- The on-off button under a small toy robot, pushed upward by a fingertip. 100,000 a year.
- Heights from the paper, mm. The robot's underside is at 1.2; the button must not touch the paper.
- Latching switch above: square stem, 3.3 across, ending at 3.7. It moves up 2.5 and latches at 1.5. The switch body's face is at 8.0.
- Hole in the underside: 7.7 across at its narrowest, with a seat round it at 3.8, inside the robot. Below, it widens to a finger dish, 11.7 across at the underside, so that a fingertip can follow the whole stroke.
- Inside, the robot's curved wall passes the hole on one side, at 45 degrees to the stem's sides. At a height of 4.1 it is 4.0 from the hole's middle.
- The button travels with the stem and must stay in the robot even if it comes off the stem.
- It is fitted to the switch before the switch goes into the robot.
- Drops from 850 mm.

A 7 mm round in the 7.7 mm hole leaves 0.35 mm all round, so it does not stick. Its face rests at 1.0 mm, only 0.2 mm below the underside and clear of the paper. The rim is rounded by 0.6 mm for the finger.

The other end has a square socket, 3.25 mm across and 1.4 mm deep, which presses on the 3.3 mm stem. A press fit alone could let go in a drop, so two ears reach 9.4 mm across, more than the hole. They hang 0.3 mm over the seat: the switch sets the rest position, and the ears only catch a loose button. They lie at 45 degrees to the socket's sides, so that they run along the robot's wall. The square stem also takes the button a quarter turn off, and then one ear, which reaches 4.7 mm from the middle, would strike the wall by 0.7 mm. The wall is not there yet when the button is pressed on, so whoever does it must set the ears along the slanting edge of the switch's board, beside the switch, which follows the wall.

The whole button is 4.1 mm high. Fully pressed, its top reaches 7.6 mm, still 0.4 mm short of the switch body.

It is moulded in ABS in a two-plate tool, with the gate at the hidden end.

CAD program (build123d, mm):

```python
"""Power button. z = 0 is its face, which rests 1 mm above the paper, and +z points up into the robot."""

from build123d import *

PRESS = 0.05
SENSOR_BOARD_Z = 16.2
SWITCH_OUT = 12.5
SWITCH_STEM = 3.3
BUTTON_D = 7
BUTTON_Z = 1
BUTTON_H = 4.1
BUTTON_EARS = 9.4
BUTTON_EAR_T = 1

with BuildPart() as button:
    Cylinder(BUTTON_D / 2, BUTTON_H, align=(Align.CENTER, Align.CENTER, Align.MIN))
    fillet(button.edges().sort_by(Axis.Z)[0], 0.6)
    with BuildSketch(Plane.XY.offset(BUTTON_H)):  # two ears keep it in the base
        SlotOverall(BUTTON_EARS, 3, rotation=45)
    extrude(amount=-BUTTON_EAR_T)
    with BuildSketch(Plane.XY.offset(SENSOR_BOARD_Z - SWITCH_OUT - BUTTON_Z)):
        Rectangle(SWITCH_STEM - PRESS, SWITCH_STEM - PRESS)
    extrude(amount=BUTTON_H, mode=Mode.SUBTRACT)
    chamfer(button.faces().sort_by(Axis.Z)[-1].inner_wires()[0].edges(), 0.3)

result = button.part
```
